The rear end of a robot's gas balancer swings through about 19° on a pin between two iron cheeks and pushes on it with up to 55 kN. With the recessed outer face of the first cheek as datum, that cheek has a 40 mm bore from 0 to 20 mm, two full-complement needle bearings without inner rings, for a 40 mm shaft, run from 32 to 52 and from 108 to 128 mm, with a lip seal on the outer side of each, from 27.5 to 31.5 and from 128.5 to 132.5 mm, and the second cheek has a 25 mm bore from 140 to 164 mm. The pin is put in from the datum side, where a flat plate covers it and must hold it by one M6 screw; 800 are needed a year, for greased joints in dusty shops.

The needles roll directly on the pin, so its surface must be as hard and true as a bearing race. It is turned from 100Cr6, induction-hardened where the needles run, and ground. The M6 thread in its head is left soft.

The needles' race should be h5, at most 0.011 mm under 40 mm; a pin 0.04 mm under would slide easily into the cheek but be too loose for them. So the main diameter is 40 h5, drawn 0.005 mm under, which still slides into an H7 bore. It runs 138 mm and ends 2 mm short of the second cheek, so the pin never jams against it. A 25 mm end, 24 mm long, reaches 22 mm into the smaller bore.

Each bearing brings 27.5 kN. Between them the bending moment is 27.5 × 32 = 880 N·m, or 140 MPa. The weakest section is the step to 25 mm: 27.5 kN × 13 mm = 358 N·m, or 234 MPa before any notch effect. A sharp inside corner there would raise this about threefold, to some 700 MPa. So the corner has a radius of 1.5 mm, for which the 2 mm before the cheek leave room. The factor is then about 1.9 and the peak 445 MPa; as the push stays between 42 and 55 kN, that peak swings by only some 50 MPa either way. Chamfers of 2 mm on the step and the far end guide the pin through seals and bores.

CAD program (build123d, mm):

```python
"""Rear pin. The face of its head lies on the brief's datum, z = 0, and the pin runs from there toward -z."""

import math
from dataclasses import dataclass
from build123d import *

UP = (0, 0, 1)
REAR = (1, 0, 0)
FAR = (0, 1, 0)


def facing(at, way, x=None):
    """A place whose z points along way."""
    return Plane(at, x_dir=x or (REAR if abs(way[0]) < 0.9 else FAR), z_dir=way).location


WORLD = Location()
PLAY = 0.04  # off the diameter of a spigot
PLATE = 4
PITCH = {3: 0.5, 4: 0.7, 5: 0.8, 6: 1, 8: 1.25, 10: 1.5, 12: 1.75, 16: 2, 20: 2.5}
CHEEK_GAP = 120
CHEEK = 24
NEEDLE_BEARING_BORE = 40  # shaft diameter, inside the needles
PIN_D = NEEDLE_BEARING_BORE
KEEPER = PLATE
PIN_END = 25  # the rear pin's step in the inner cheek
RACE_PLAY = 0.005  # off the main diameter, on which the needles run: h5 allows 0 to 0.011
STEP_FILLET = 1.5  # in the step's inside corner, the weakest section; it ends 0.5 short of the cheek


def outline(*corners):
    """A flat face through corners (x, y), or (x, y, radius) where they are rounded; a negative radius is a chamfer."""
    return joined(corner_runs(corners))


def corner_runs(corners):
    """Each corner as one point, or as the three points of its arc."""
    runs = []
    for k, corner in enumerate(corners):
        at = Vector(*corner[:2])
        if len(corner) < 3 or not corner[2]:
            runs.append([at])
            continue
        back, on = ((Vector(*corners[i % len(corners)][:2]) - at).normalized() for i in (k - 1, k + 1))
        if corner[2] < 0:
            runs += [[at - back * corner[2]], [at - on * corner[2]]]
            continue
        half = math.acos(back.dot(on)) / 2
        cut = corner[2] / math.tan(half)
        runs.append([at + back * cut, at + (back + on).normalized() * (corner[2] / math.sin(half) - corner[2]), at + on * cut])
    return runs


def joined(runs):
    edges = []
    for run, after in zip(runs, runs[1:] + runs[:1]):
        if len(run) == 3:
            edges.append(Edge.make_three_point_arc(*run))
        if (after[0] - run[-1]).length > 1e-6:
            edges.append(Edge.make_line(run[-1], after[0]))
    face = Face(Wire(edges))
    return face if face.normal_at().Z > 0 else -face


def profile(*corners):
    """Half a section about z, through corners (r, z)."""
    return Plane.XZ * outline(*corners)


def turned(*corners, angle=360):
    return Solid.revolve(profile(*corners), angle, Axis.Z)


POINT = math.tan(math.radians(20))  # a 140 degree drill's point, to its radius


@dataclass
class Holes:
    """Drilled holes from points on a face; tapped ones (with a pitch) and reamed ones are drilled deeper. sink: a counterbore's diameter and depth."""
    name: str
    up: tuple
    spots: list
    d: float
    deep: float
    pitch: float = 0.0
    sink: tuple = ()
    ream: bool = False
    above: float = 0.5
    jig: bool = False

    @property
    def drill(self):
        return round(self.d - self.pitch - 0.2 * self.ream, 1) if self.pitch or self.ream else self.d

    @property
    def drilled(self):
        return self.deep + 2 * self.pitch + 2 * (self.ream and not self.jig)

    def solids(self):
        r, core = self.d / 2, self.drill / 2
        top = [(self.sink[0] / 2, self.above), (self.sink[0] / 2, -self.sink[1]), (r, -self.sink[1])] if self.sink else [(r, self.above)]
        end = [(core, -z) for z in sorted({self.deep, self.drilled})] if core < r else []
        hole = turned((0, self.above), *top, (r, -self.deep), *end, (0, -self.drilled - core * (0.6 if self.jig else POINT)))
        return [facing(p, self.up) * hole for p in self.spots]

    def heads(self, frame=WORLD, lift=0.0):
        """Where the screws' heads bear."""
        return [frame * facing(p, self.up) * Pos(0, 0, lift - (self.sink[1] if self.sink else 0)) for p in self.spots]


def tapped(name, up, spots, d, deep, **more):
    return Holes(name, up, spots, d, deep, PITCH[d], **more)


def machine(cuts):
    """Takes the features off the part that is being built: faces and seats first, then the holes."""
    for drilled in (False, True):
        if tools := [solid for cut in cuts if isinstance(cut, Holes) == drilled for solid in cut.solids()]:
            add(tools, mode=Mode.SUBTRACT, clean=False)


CHEEK_FACE = CHEEK_GAP / 2 + CHEEK
REAR_KEEPER_SEAT = CHEEK_FACE - KEEPER
REAR_PIN_LONG = REAR_KEEPER_SEAT + CHEEK_FACE - 2
PIN_THREAD = tapped("keeper's screw", UP, [(0, 0, 0)], 6, 15)
PIN_R, PIN_END_R, PIN_STEP = (PIN_D - RACE_PLAY) / 2, (PIN_END - PLAY) / 2, 2 - REAR_KEEPER_SEAT - CHEEK_GAP / 2
REAR_PIN_PROFILE = [(0, -REAR_PIN_LONG), (PIN_END_R, -REAR_PIN_LONG, -2), (PIN_END_R, PIN_STEP, STEP_FILLET), (PIN_R, PIN_STEP, -2), (PIN_R, 0, -0.5), (0, 0)]
corners = REAR_PIN_PROFILE

with BuildPart() as pin:
    revolve(profile(*corners), Axis.Z)
    machine([PIN_THREAD])

result = pin.part
```
